We need 6,000 a year of the inert face for the seal in a screw cap on a glass sampling tube. It covers a silicone cushion 43 mm in diameter and 3 mm thick, and must stay on it through repeated opening. On its other side it meets a glass rim, concentric with the cushion, with a 34 mm bore, a 41.5 mm outside diameter and edges rounded by 0.8 mm; closing the cap squeezes the cushion by 0.5 mm over that rim. The sample is analysed for organic traces, so the face may neither shed nor absorb them. It meets water, acetone and toluene, steam at 121 °C and dry air at 180 °C.

PTFE resists both solvents and the heat, and takes up almost nothing from the sample. It creeps under load, so it is kept as a thin skin and the silicone behind it does the springing. At 0.25 mm the film can bend with the cushion and follow the rim.

The disc is 43 mm across, the same as the cushion, so no silicone is left bare on that face. It reaches 0.75 mm past the rim all round, which allows for a small error in centring.

PTFE does not bond as it comes, so the film is bought etched on one side and that side is glued to the cushion with heat-cured silicone. A plain flat disc needs only one cut round its outline, made by laser.

CAD program (FreeCAD, mm):

```python
"""Liner facing. PTFE film, bonded to the liner by its etched back: the inert face of the seal."""

import FreeCAD as App
import Part
from FreeCAD import Vector

LINER_D = 43
FACING_T = 0.25
diameter = LINER_D
thickness = FACING_T

blank = Part.makeCylinder(diameter / 2, thickness)

result = blank
Part.show(result)
```
